- Holds two 2 mm deck plates 30 mm apart at the nose and tail of a quadcopter. Four per aircraft, 1,200 a year.
- Datum: lower end face, on the axis.
- Lower plate ends at 0, upper plate starts at 30. Both have 3.2 holes.
- M3 screws enter both ends, 5 to 6 mm deep, and are undone for service.
- On two of the four, a printed camera bracket with a 6.2 bore and 30 long slides over before the upper plate goes on.
- Loads: knocks on camera and antenna, passed on as bending and as pull on the screws.
- Outdoors, dry, and in plain view.

This is lathe work: 6061 aluminium, 30 long, drilled 2.5 right through and tapped M3 for 9 mm from each end. The thread is about 3 mm deeper than any screw goes, so a screw never bottoms before it clamps.

The collars are 5.7 across and 5 long, and the middle is waisted to 5. That puts the thicker wall, 1.35 against 1.0, where the screws engage, and gives the plates a wider seat. The camera bracket touches only the two collars, with 0.5 play in its bore, so it slides on without sticking. A 1 mm ramp joins collar and waist and leaves no sharp step to start a crack.

Black anodising protects the surface.

The part in CadQuery (millimetres):

```python
"""Long standoff."""

import cadquery as cq

TUBE = 23
TUBE_Z = 35
TUBE_TOP = TUBE_Z + TUBE
TOP_T = 3
LOWER_T = 4
LOWER_Z, DECK_Z = TUBE_Z - LOWER_T, TUBE_TOP + TOP_T
POST_D, POST_COLLAR_D, POST_COLLAR_L, POST_RAMP, POST_THREAD_L, M3_CORE = 5, 5.7, 5, 1, 9, 2.5
LONG_POST_L = DECK_Z - LOWER_Z

length = LONG_POST_L
collar_d = POST_COLLAR_D

post = (
    cq.Workplane("XZ")
    .polyline([
        (0, 0),
        (collar_d / 2, 0),
        (collar_d / 2, POST_COLLAR_L),
        (POST_D / 2, POST_COLLAR_L + POST_RAMP),
        (POST_D / 2, length - POST_COLLAR_L - POST_RAMP),
        (collar_d / 2, length - POST_COLLAR_L),
        (collar_d / 2, length),
        (0, length),
    ])
    .close()
    .revolve(360, (0, 0), (0, 1))
    .faces(">Z").workplane().hole(M3_CORE)
    .faces(">Z").workplane().hole(3, POST_THREAD_L)
    .faces("<Z").workplane().hole(3, POST_THREAD_L)
)

result = post
```
